The pedestal joins a snake arm to the deck of a rover. Origin: the arm's first joint, with its fixed pivot along x.

- Deck: top face 38 mm below the origin, 3 mm thick, with a 12.1 mm centre hole and four M4 clearance holes on a 26 mm circle, at 45° to x, screwed from below.
- First cross: its two pivot pins run in flanged bushes with 4.5 mm seats, which lie between x = 18.6 and 20.8 on each side.
- A fork locks the cross to the pedestal. Its 13 × 6 mm foot stands 16 mm below the origin at y = 14.7, with an M3 thread from below. It pulls up to 600 N.
- The next link, a tube 41.7 mm outside and 38.7 mm inside, swings 55° each way about y.
- A flat cable 9 mm wide and two 1.5 mm leads come along the deck and up to the cross's middle: the cable and one lead from +x, the other lead from −x.
- Load 8.8 N·m; two a year.

Most of this is round, so it is turned from 6061 bar; the ears and the cable slot are then milled.

The top is a tube of 41.7 by 38.7 mm, cut away to leave two ears for the bushes. They are only 8 mm wide at the pivot, because at 55° they dip inside the next link. Below them the wall stands back 11 to 13.5 mm.

At 16 mm below the pivot the bore ends in a floor for the fork. Its screw comes up through a 6 mm counterbore that leaves 4 mm under the head.

The foot is 54 mm across and 3 mm thick, with a short spigot to centre it. The four M4 threads run 10 mm into the body. At 8.8 N·m the worst screw carries about 100 N.

The flat cable and one lead enter by a 12 by 6 mm slot just above the foot, the other lead by a 3 mm hole opposite, and all rise through a 16 mm bore.

The model, in CadQuery:

```python
"""Pedestal. Its pivot is the origin."""

import math
import cadquery as cq

ARM_Z = 203
STOP_ANGLE = 56  # slope of the ears' flanks, the same as on the links
LINK_D = 41.7
LINK_BORE = 38.7
EAR_R, EAR_FILLET = 4, 3.5
SHOULDER, NOTCH = 11, 13.5  # how far the wall stands back from the pivot, beside the ears and between them
RAMP = (10, 14)  # where the shoulder falls to the notch
CRANK = 14.7
BUSH_D = 4.5
FOOT_D, FOOT_T = 54, 3
FOOT_SPIGOT, FOOT_PCD, END_FLOOR = 12, 26, 16  # END_FLOOR: from the pivot to the floor under the fork
BUS_SLOT = (12, 6)
BUS_BORE = 16
HEAD_WALL = 4
DECK_UNDER = 162
DECK_T = 3.04
DECK_TOP = DECK_UNDER + DECK_T


def ear_cut():
    """What is cut from a tube's end, seen along the pivot at the origin; the tube lies below."""
    flank = math.tan(math.radians(STOP_ANGLE))  # the flank points at the pivot
    half = [(EAR_R, 0), (EAR_R, -EAR_R * flank, EAR_FILLET), (SHOULDER / flank, -SHOULDER, EAR_FILLET), (RAMP[0], -SHOULDER, 2), (RAMP[1], -NOTCH, EAR_FILLET), (LINK_D, -NOTCH), (LINK_D, 2 * EAR_R)]
    corners = half + [(-c[0], *c[1:]) for c in half[::-1]]
    cut = (
        cq.Workplane("YZ")
        .polyline([c[:2] for c in corners])
        .threePointArc((0, EAR_R), (EAR_R, 0))
        .close()
        .extrude(LINK_D, both=True)
    )
    for corner in corners:
        if len(corner) == 3:
            y, z, radius = corner
            cut = cut.edges(cq.selectors.NearestToPointSelector((0, y, z))).fillet(radius)
    return cut


deck, r = DECK_TOP - ARM_Z, LINK_D / 2
slot_z = deck + FOOT_T + 1 + BUS_SLOT[1] / 2

pedestal = (
    cq.Workplane("XZ")
    .polyline([
        (0, deck - 2), (FOOT_SPIGOT / 2 - 0.35, deck - 2), (FOOT_SPIGOT / 2 - 0.05, deck - 1.7), (FOOT_SPIGOT / 2 - 0.05, deck),
        (FOOT_D / 2, deck), (FOOT_D / 2, deck + FOOT_T - 0.5), (FOOT_D / 2 - 0.5, deck + FOOT_T), (r, deck + FOOT_T),
        (r, EAR_R), (LINK_BORE / 2, EAR_R), (LINK_BORE / 2, -END_FLOOR), (0, -END_FLOOR),
    ])
    .close()
    .revolve(360, (0, 0, 0), (0, 1, 0))
    .cut(ear_cut())
)

floor = cq.Workplane("XY", origin=(0, 0, -END_FLOOR))
under = cq.Workplane("XY", origin=(0, 0, deck))
side = cq.Workplane("YZ", origin=(0, 0, slot_z))

pedestal = (
    pedestal
    .cut(cq.Workplane("YZ").circle(BUSH_D / 2).extrude(LINK_D, both=True))
    .cut(floor.circle(BUS_BORE / 2).extrude(END_FLOOR + deck + FOOT_T))  # the bus comes up here
    .cut(side.slot2D(*BUS_SLOT).extrude(r))
    .cut(side.circle(3 / 2).extrude(-r))
    .cut(under.polarArray(FOOT_PCD / 2, 45, 360, 4).circle(4 / 2).extrude(10))
    .cut(floor.center(0, CRANK).circle(3.2 / 2).extrude(-ARM_Z))
    .cut(under.center(0, CRANK).circle(6 / 2).extrude(-END_FLOOR - deck - HEAD_WALL))
)

result = pedestal
```
